- The inner length of a left-hand propulsion screw for a rover, pushing through sand, snow and stream gravel. 4 a year.
- z runs outboard from the mount's inner face; the mount is 8 mm thick.
- Inside it: an end cap, 88 mm across, z = 11 to 22; then a drum, 80 mm across, which runs on past z = 178. A soft 80 x 3 O-ring stands against the cap at z = 22 and needs 2.6 mm of length.
- Outboard: a separate tip begins at z = 178. It continues a 100 mm core and two opposite blades, 150 mm over the crests, left-hand, lead 168 mm. Carried on to z = 212, the blades would lie square to the line of the dowels.
- Two 4 x 20 dowels drive the shell from the tip, half in each, 45 mm from the axis.
- Overhead: the mount's foot, which reaches out to z = 32, 68 mm from the axis; beyond it a fixed corner 44.5 mm along z and 78 mm from the axis.
- Torque 8 N m, so up to 107 N round the axis at a crest and, with this lead, up to 299 N of thrust along it, either way.
- It must slide off for replacement.

Two deep helical blades on a hollow core would need a costly mould. For four shells a year I print them in PA12 powder, which needs no supports under the blades and is tough in the cold.

The shell starts 2 mm from the mount. Its blades rise smoothly out of the core between z = 22 and 64, which keeps them 10.6 mm from the fixed corner and 10.9 mm from the mount's foot. They are broad at the root, with a fillet into the core, and about 4 mm thick at the crest.

The bore is 80.4 mm, so a printed surface still slides over the drum, and the wall is 9.8 mm. Over the end cap it opens to 88.8 mm, and the step between the two presses on the O-ring, which takes up end play. Thrust can't flatten the ring below 7.1 mm² / 4.4 mm = 1.6 mm, where it fills its room, so the shell stays 1 mm off the mount.

The dowel holes are reamed for a tight fit. Each dowel carries 8 / 0.045 / 2 = 89 N, or 2.2 MPa over its 10 mm. Where a blade meets the end face at a shallow angle, its feather edge is cut back to a 1 mm land that the powder can form.

CAD program (FreeCAD, mm):

```python
"""Left-hand shell."""

import math
import FreeCAD as App
import Part
from FreeCAD import Vector

BLADE_R = 75
CORE_R = 50
LEAD = 168
SHELL_START, SPLIT, NOSE = 10, 178, 306
RUN_OUT = (22, 64)  # the blades rise from the core between these, clear of the mount's foot and the fixed corner overhead
NOSE_BLADE_R, NOSE_CORE_R = 32, 4
BLADE_LEVEL = 212  # carried on to here, the blades would lie square to the line of the dowels
BLADE_ROOT, BLADE_CREST, BLADE_BLEND = 8.5, 0.075, 13  # across the axis: half width at the root, at the crest (of its radius), root fillet
SLIP = 0.4  # printed bores over the drum, on the diameter
SHELL_RING_GAP = 2.6
TRIM_LINE, TRIM_DEPTH = [(77, 2), (54, 8), (49, 16)], 3  # along a blade and to its side: at the split its feather edge is cut back to a land of 1
DOWEL_D, DOWEL_L, DOWEL_R = 4, 20, 45  # tight in the shell's reamed holes
EDGE = 0.5  # chamfer at the step in the bore
DRUM_D = 80
DRUM_FROM = 22
SKIRT_D = 88


def turned(outside, inside):
    """The half section between an outside and an inside outline."""
    points = [Vector(d / 2, 0, z) for d, z in outside + inside[::-1]]
    return Part.Face(Part.makePolygon(points + points[:1]))


def screw_radii(z):
    """Radius of the core and of the blades' crest."""
    rise = min(max((z - RUN_OUT[0]) / (RUN_OUT[1] - RUN_OUT[0]), 0), 1)
    taper = max(z - SPLIT, 0) / (NOSE - SPLIT)
    low = CORE_R + 1
    crest = low + (BLADE_R - low) * rise * rise * (3 - 2 * rise) - (BLADE_R - NOSE_BLADE_R) * taper ** 1.5
    return CORE_R - (CORE_R - NOSE_CORE_R) * taper ** 2, crest


def blade_plane(z, hand):
    """Across the screw at z, with x along the blades."""
    return App.Placement(Vector(0, 0, z), App.Rotation(Vector(0, 0, 1), hand * 360 * (z - BLADE_LEVEL) / LEAD))


def screw_section(z, hand):
    """The cut across the screw at z: the core with two blades, each blended in at its root."""
    core, crest = screw_radii(z)
    top = math.asin(BLADE_CREST)
    root = math.atan(BLADE_ROOT / math.hypot(core, 0.6 * BLADE_ROOT))
    blend = min(root + BLADE_BLEND / core, 1.35)

    def polar(r, a, half):
        return Vector(half * r * math.cos(a), half * r * math.sin(a), 0)

    def flank(side, half):
        lead_in = 0.7 * (blend - root)
        return [polar(crest, side * top, half), polar(core + 0.1 * (crest - core), side * root, half),
                polar(core / math.cos(lead_in), side * (blend - lead_in), half), polar(core, side * blend, half)]

    def bezier(poles):
        curve = Part.BezierCurve()
        curve.setPoles(poles)
        return curve.toShape()

    edges = []
    for half in (1, -1):
        edges += [bezier(flank(-1, half)[::-1]), Part.Arc(*[polar(crest, a, half) for a in (-top, 0, top)]).toShape(),
                  bezier(flank(1, half)), Part.Arc(*[polar(core, a, half) for a in (blend, math.pi / 2, math.pi - blend)]).toShape()]
    return Part.Wire(edges).transformed(blade_plane(z, hand).toMatrix())


def screw_sections(z0, z1, hand, step=4):
    return [screw_section(z, hand) for z in range(z0, z1 + 1, step)]


def blade_trim(hand, side):
    """The thin edge of both blades at the split, on one side of them."""
    points = [*TRIM_LINE, (TRIM_LINE[0][0], TRIM_LINE[-1][1])]
    trims = []
    for half in (1, -1):
        corners = [Vector(half * x, half * side * y, -TRIM_DEPTH) for x, y in points]
        trim = Part.Face(Part.makePolygon(corners + corners[:1])).extrude(Vector(0, 0, 2 * TRIM_DEPTH))
        trims.append(trim.transformed(blade_plane(SPLIT, hand).toMatrix()))
    return trims


DOWELS = [Vector(0, s * DOWEL_R, SPLIT) for s in (-1, 1)]
hand = -1

sections = screw_sections(SHELL_START, SPLIT, hand)
shoulder = DRUM_FROM + SHELL_RING_GAP
bore = [(SKIRT_D + 2 * SLIP, SHELL_START), (SKIRT_D + 2 * SLIP, shoulder), (DRUM_D + SLIP + 2 * EDGE, shoulder), (DRUM_D + SLIP, shoulder + EDGE), (DRUM_D + SLIP, SPLIT)]

shell = Part.makeLoft(sections, True, False, False, 8)
for trim in blade_trim(hand, hand):
    shell = shell.cut(trim)
shell = shell.cut(turned(bore, [(0, SHELL_START), (0, SPLIT)]).revolve(Vector(0, 0, 0), Vector(0, 0, 1), 360))
for dowel in DOWELS:
    shell = shell.cut(Part.makeCylinder(DOWEL_D / 2, DOWEL_L / 2, dowel, Vector(0, 0, -1)))

result = shell
Part.show(result)
```
